Where a drone's arm passes through the electronics cover, spray must stay out. This seal fills the gap.
- The arm is a 35 mm round tube, fixed to the frame. The seal is slid on from the tube's end before the arm is fitted.
- The cover is 1.8 mm thick and comes down over the seal from above. Its notch is 41 mm wide, with a round top concentric with the tube, and is open to the rim, 34 mm below the tube's axis.
- The wall leans 3 degrees from square to the tube.
- Free length along the tube: 34 mm outside the wall and 18 mm inside.
- It must take the arm's vibration without wearing the tube or the cover.
- Pesticides, sun and hosing, from frost to summer heat.
- Quantity: four to an aircraft, 1,600 a year.

One soft piece has to seal on a tube and on a notch that is open below. EPDM stands weather and water-based sprays, and compression moulding suits 1,600 simple pieces a year.

The bore is 33.5 mm, so it grips the 35 mm tube with 0.75 mm of squeeze all round and takes up the wall's 3 degree lean. The lean takes 0.18 mm a side at the ends of the 6.8 mm long bore, and a bore moulded half a millimetre too wide, which is within the usual tolerance, loses another 0.25 mm. That leaves 0.32 mm at the worst place. A 34.4 mm bore, with 0.3 mm of squeeze, would stand 0.13 mm clear of the tube there: spray would get in along the tube, and a loose seal would rub it. A 48 mm flange, 2 mm thick, lies on the cover's outer face and overlaps the notch by 3.5 mm, round its top and down both sides to the rim.

Below the tube an apron runs down to the rim. It is 41.6 mm wide in the 41 mm notch, so its sides press on the cut edges. It fills the wall's thickness behind the flange. A flange that was only round would leave the notch's sides 12.5 mm below the tube's axis, and the last 21.5 mm of each cut edge would have no lip over it. There only 0.6 mm of squeeze across the width would keep water out, and the usual tolerance on 42 mm of moulded rubber, half a millimetre or more each way, can use that up with the notch's own. So from the tube's axis down the flange has straight sides, and keeps its 48 mm of width to the rim.

A 39 mm collar reaches 3 mm past the inner face and gives the bore more length on the tube. Nothing hooks behind the wall, but the cover can't slide straight down over a seal that is already in place. The wall leans in toward its top, and the rim meets the flange's sides 46.5 mm before the cover is down. It then stands 46.5 x sin 3° = 2.4 mm too far out and lands on the flange. So the seal is slid 5 mm out along the tube before the cover goes on or comes off, and is pushed home from outside once the cover is down.

CAD program (FreeCAD, mm):

```python
"""Arm grommet. z = 0 is the outer face of the canopy, the electronics cover; +z points out along the arm, and -y is down. The grommet's apron shuts the notch under the arm."""

import FreeCAD as App
import Part
from FreeCAD import Vector

ARM_Z = 442
TUBE_D = 35
CANOPY_Z = 408
CANOPY_WALL = 1.8
NOTCH_D, GROMMET_D, GROMMET_T, GROMMET_COLLAR, GROMMET_SET = 41, 48, 2, 3, 0.3
GROMMET_GRIP = 0.75  # the bore's squeeze on the tube, all round
SOCKET_D = 39
UP = Vector(0, 0, 1)

width = NOTCH_D + 2 * GROMMET_SET
drop = ARM_Z - CANOPY_Z

# upper half of the round flange
flange = Part.makeCone(GROMMET_D / 2, GROMMET_D / 2 - 1, GROMMET_T, Vector(0, 0, 0), UP, 180)

# the flange runs on down over both cut edges, to the rim
profile = Part.makePolygon([
    Vector(-GROMMET_D / 2, 0, 0),
    Vector(GROMMET_D / 2, 0, 0),
    Vector(GROMMET_D / 2 - 1, 0, GROMMET_T),
    Vector(1 - GROMMET_D / 2, 0, GROMMET_T),
    Vector(-GROMMET_D / 2, 0, 0),
])
apron = Part.Face(profile).extrude(Vector(0, -drop, 0))

# the plug that fills the notch: a half round on top of a straight slot
plug_h = CANOPY_WALL + GROMMET_T / 2
plug_top = Part.makeCylinder(width / 2, plug_h, Vector(0, 0, -CANOPY_WALL), UP, 180)
plug_slot = Part.makeBox(width, drop, plug_h, Vector(-width / 2, -drop, -CANOPY_WALL))

collar_h = CANOPY_WALL + GROMMET_COLLAR
collar = Part.makeCylinder(SOCKET_D / 2, collar_h, Vector(0, 0, -collar_h))
bore = Part.makeCylinder(TUBE_D / 2 - GROMMET_GRIP, 20, Vector(0, 0, -10))

seal = flange.fuse(apron).removeSplitter()
plug = plug_top.fuse(plug_slot).removeSplitter()
seal = seal.fuse(plug).removeSplitter()
seal = seal.fuse(collar).removeSplitter()

result = seal.cut(bore).removeSplitter()
Part.show(result)
```
